This part joins the motor, seal cartridge, nozzle and tube of an underwater thruster. z runs from the nozzle's exit to the tail.

- Nozzle: clamps on 39 mm diameter, z 74 to 84.
- Cartridge: 34.9 mm plug, O-ring at z 76.3 for a 35 mm bore, M34 × 1 thread at z 80.3 to 85, 25 mm tail to z 91. It clamps 19 mm bearings that must stop at z 91.5.
- Tube: 44.45 mm outside, starts at z 87; bore 42.3 to z 99, then 41.5 from z 100.5 to 105.5. M3 holes at z 95, at 90, 180 and 270 degrees.
- Gearhead: face at z 114, 20.97 mm boss, four M3 threads on a 13 mm radius.
- Coupling: 15 mm across, z 93.5 to 111.5, set screw at z 108.5.
- 30 bar outside, 1.2 N m motor torque.
- 160 a year.

Everything here shares one axis, so the nose is turned from 6061: motor end first, then the cartridge's end, held on the finished collar.

At 30 bar the water pushes the cartridge and shaft in with π/4 × 35² × 3 = 2.9 kN. The bearings pass that to a shoulder at z 91.5, between the 16 mm coupling bore and their 19 mm outside, at about 43 MPa. The whole nose is pushed in with 4.1 kN, which a 3 mm collar passes to the tube's end.

The tube's O-ring groove has a 39.1 mm floor, which squeezes a 1.5 mm cord by 20%. Three M3 threads for the motor's torque are blind and lie on its wet side, so they need no seals.

The gearhead's screw heads are sunk 3 mm, clear of the cartridge's tail. A radial hole at z 108.5 reaches the coupling's set screw before the tube goes on.

The part in CadQuery (millimetres):

```python
"""Thruster nose."""

import cadquery as cq

PITCH = {2.5: 0.45, 3: 0.5, 4: 0.7, 5: 0.8, 6: 1, 8: 1.25}
CLEAR = {2.5: 2.9, 3: 3.4, 4: 4.5, 5: 5.5, 6: 6.6, 8: 9}
DRILL_POINT = 0.3  # length of a drill's point for each mm of its diameter
BODY_D = 44.45
BEARING_W = 6
BEARING_Z = (70.5, 85.5)
SHOULDER_Z = BEARING_Z[1] + BEARING_W
GEARHEAD_Z = 114
COUPLING_Z = (93.5, 111.5)
COUPLING_SCREWS = (96.5, 108.5)
NOSE_OUT = [(39, 74, 0.5), (39, 84), (BODY_D, 84, 0.5), (BODY_D, 87), (42.2, 87), (42.2, 98), (41.4, 99), (41.4, 101.5), (39.1, 101.5), (39.1, 103.5), (41.4, 103.5),
            (41.4, 105, 0.4), (39.6, 105), (39.6, GEARHEAD_Z, 0.5)]
NOSE_IN = [(35, 74, 0.5), (35, 79.5), (34, 79.5), (34, 86), (33, 86), (33, SHOULDER_Z), (16, SHOULDER_Z, 0.3), (16, COUPLING_Z[1]), (21, COUPLING_Z[1]), (21, GEARHEAD_Z, 0.3)]
GEARHEAD_SCREW_R, GEARHEAD_SEAT_D, GEARHEAD_SEAT = 13, 6, 3
LOCK_Z, LOCK_ANGLES, LOCK_TAP, NOSE_LAND_D = 95, (90, 180, 270), 6, NOSE_OUT[4][0]  # three screws on the wet side of the O-ring lock the nose in the body


def section(outside, inside):
    """The contour of a turned piece as (radius, z), with its chamfers drawn out."""
    ring = [*outside, *inside[::-1]]
    spots = [cq.Vector(p[0] / 2, p[1]) for p in ring]
    points = []
    for k, (p, spot) in enumerate(zip(ring, spots)):
        if len(p) > 2:
            for neighbour in (spots[k - 1], spots[(k + 1) % len(ring)]):
                corner = spot + (neighbour - spot).normalized() * p[2]
                points.append((corner.x, corner.y))
        else:
            points.append((spot.x, spot.y))
    return points


def turned(points):
    """A solid turned about z from its contour (radius, z)."""
    return cq.Workplane("XZ").polyline(points).close().revolve(360, (0, 0), (0, 1))


def tap_drill(d):
    return round(d - PITCH[d], 2 if d < 3 else 1)


def drill_depth(d, depth):
    """How deep the tap drill's full diameter goes under a thread of this depth."""
    return depth + 1.5 * PITCH[d]


def tapped(d, depth):
    """The room of a blind tapped hole that runs down from z = 0."""
    core, floor = tap_drill(d), drill_depth(d, depth)
    return turned([(0, 3), (d / 2, 3), (d / 2, -depth), (core / 2, -depth), (core / 2, -floor), (0, -floor - DRILL_POINT * core)])


gearhead_screws = cq.Workplane("XY", origin=(0, 0, SHOULDER_Z)).polarArray(GEARHEAD_SCREW_R, 45, 360, 4)

nose = (
    turned(section(NOSE_OUT, NOSE_IN))
    .cut(gearhead_screws.circle(GEARHEAD_SEAT_D / 2).extrude(GEARHEAD_SEAT))
    .cut(gearhead_screws.circle(CLEAR[3] / 2).extrude(GEARHEAD_Z - SHOULDER_Z))
    # way to the coupling's set screw
    .cut(cq.Workplane("YZ", origin=(0, 0, COUPLING_SCREWS[1])).circle(CLEAR[3] / 2).extrude(BODY_D))
)

lock = tapped(3, LOCK_TAP).rotate((0, 0, 0), (0, 1, 0), 90).translate((NOSE_LAND_D / 2, 0, LOCK_Z))
for angle in LOCK_ANGLES:
    nose = nose.cut(lock.rotate((0, 0, 0), (0, 0, 1), angle))

result = nose
```
